A pipette's head hangs by a rim of Ø16.6 on its Ø14 stem, which a hand-tightened collar with an M18 × 1 thread clamps to the handle with about 140 N. This part lies between the collar's floor and the underside of the rim, inside the thread's Ø16.9 crests, and must let the user swivel the head any number of turns without unscrewing the collar, whose thread loosens at roughly 220 N·mm. The collar runs out of travel if the part is thinner than 0.6 mm; the head is autoclaved at 121 °C, unscrewed from the handle but with the collar and this part still on its stem, and 5,000 are needed a year.

Whatever torque passes from the rim into the collar must stay below the 220 N·mm that undoes it. The rim bears at a mean radius of 7.7 mm. Bare plastic with a friction of 0.25 would pass on 140 × 7.7 × 0.25 = 270 N·mm and loosen the collar. PTFE at about 0.08 passes on 86 N·mm, and it stands the autoclave.

The ring is Ø14.2 inside, to slip over the stem, and Ø16.8 outside, to pass the thread's crests while supporting the rim's full width. Pressure is about 3 MPa, low enough for PTFE, though it will creep a little. That is why it is 1.2 mm thick: the collar keeps 0.6 mm of travel to be tightened again.

A plain ring needs no mould. It is turned and parted off from tube, which wastes less than solid bar.

The part in OpenSCAD (millimetres):

```openscad
// Slip washer.

$fn = 96;

slip_bore = 14.2;
slip_washer = 16.8;
slip_thick = 1.2;
eps = 0.01;

module make_ring(bore, outside, low, top) {
    translate([0, 0, low])
        difference() {
            cylinder(d = outside, h = top - low);
            translate([0, 0, -eps])
                cylinder(d = bore, h = top - low + 2 * eps);
        }
}

// it slips long before the collar's thread does, so that swivelling cannot undo the collar
make_ring(slip_bore, slip_washer, 0, slip_thick);
```
